The washable gripping head hangs from a wrist scale through one piece, which passes the housing's seal. Datum: the underside of the head's hub, on the axis, z up.

- Hub: stainless steel 316, bore 8 H7 with 0.5 mm chamfers, top face at z = 10.5, 13.9 mm across. An M4 screw with a 90° cone point enters from the left at z = 3.0. It must pull the hub upward and fix its angle.
- Seal: a rubber sleeve with a 13.2 mm bore grips between z = 14.7 and 17.7.
- Scale bracket: underside at z = 20, with a recess 14 mm wide and 1 mm deep. Two M3 screws come down at (0, ±4) and reach 5.7 mm below the recess floor. A 2 mm dowel at (-4, 0) reaches 4 mm below it.

Loads reach 35 N along the axis. The lower end is washed, and sees food and the head's daily removal. Ten a year.

Daily washing and food call for stainless steel 316. Sliding does not: 316 can gall on the hub's 316, so the peg takes a smear of food-grade grease, renewed after washing. The piece is round apart from its holes, so the peg, shoulder and sealing diameter are turned in one chucking and stay concentric.

The peg is 7.96 mm and slides in the 8 H7 bore. Above it the body is 13.9 mm, which fits the bracket's recess and stretches the 13.2 mm seal. The step between them is the shoulder that the hub is drawn against. Its 0.4 mm fillet hides inside the hub's 0.5 mm chamfer, so the faces meet fully. They share about 70 mm², so 35 N presses with 0.5 MPa.

The conical dimple is 3.6 mm wide and centred at z = 3.2, 0.2 mm above the screw. The cone rides on its lower flank and draws the hub up.

All threads and the dowel hole are in the top end, inside the seal. The part that is washed has only the open dimple.

The part in CadQuery (millimetres):

```python
"""Output boss. The only piece between head and scale that passes the housing's seal. It is stainless, and outside the seal it has no thread, and no hole but the open dimple."""

import cadquery as cq

M3 = 3
DOWEL_D = 2
LEAD_IN = 0.4
SHOULDER_R = 0.4  # at the foot of a turned shoulder
SPIGOT_PLAY = 0.1
FINGER_L = 43
BASE_T = 8
POST_L = 10
PLATE_T = 4.5
PLATE_GAP = 1
HUB_T = 6
HUB_BORE = 8
HUB_PLAY = 0.04
DIMPLE_D = 3.6
DIMPLE_RISE = 0.2
LOWER_CAP_H = 11
LOWER_BAND_H = 30
REBATE_H = 1.5
CELL_H = 18
PAD_H = 1.5
BRACKET_T = 5
BOSS_D = 14
BOSS_PILOT = 1
BOSS_HOLES_R = 4
BOSS_TAP = 6.5
BOSS_DOWEL_HOLE_L = 5
Z_BASE = FINGER_L
Z_HUB = Z_BASE + BASE_T + POST_L
Z_PLATE = Z_HUB + HUB_T
Z_LOWER_CAP = Z_PLATE + PLATE_T + PLATE_GAP
Z_LOWER_BAND = Z_LOWER_CAP + LOWER_CAP_H
Z_UPPER_BAND = Z_LOWER_BAND + LOWER_BAND_H
Z_FIXED = Z_UPPER_BAND - REBATE_H
Z_CELL = Z_FIXED - BRACKET_T - PAD_H - CELL_H
Z_MOVING = Z_CELL - PAD_H - BRACKET_T
PEG_L = HUB_T + PLATE_T
BOSS_L = Z_MOVING + BOSS_PILOT - Z_HUB
DIMPLE_Z, DIMPLE_APEX = HUB_T / 2 + DIMPLE_RISE, (HUB_BORE - HUB_PLAY - DIMPLE_D) / 2
BOSS_SCREWS, BOSS_DOWEL = [(0, -BOSS_HOLES_R), (0, BOSS_HOLES_R)], [(-BOSS_HOLES_R, 0)]


peg = (
    cq.Workplane("XY")
    .circle((HUB_BORE - HUB_PLAY) / 2)
    .extrude(PEG_L)
    .faces("<Z")
    .edges()
    .chamfer(LEAD_IN)
)
dimple = cq.Solid.makeCone(
    0, DIMPLE_D, DIMPLE_D, pnt=cq.Vector(-DIMPLE_APEX, 0, DIMPLE_Z), dir=cq.Vector(-1, 0, 0)
)

boss = (
    cq.Workplane("XY", origin=(0, 0, PEG_L))
    .circle((BOSS_D - SPIGOT_PLAY) / 2)
    .extrude(BOSS_L - PEG_L)
    .faces("<Z or >Z")
    .edges()
    .chamfer(LEAD_IN)
    .union(peg)
    .edges()
    .filter(lambda e: abs(e.Center().z - PEG_L) < 1e-4 and e.radius() < HUB_BORE / 2)
    .fillet(SHOULDER_R)
    .faces(">Z")
    .workplane(origin=(0, 0, BOSS_L))
    .pushPoints(BOSS_SCREWS)
    .hole(M3, BOSS_TAP)
    .pushPoints(BOSS_DOWEL)
    .hole(DOWEL_D, BOSS_DOWEL_HOLE_L)
    .cut(cq.Workplane(obj=dimple))
)

result = boss
```
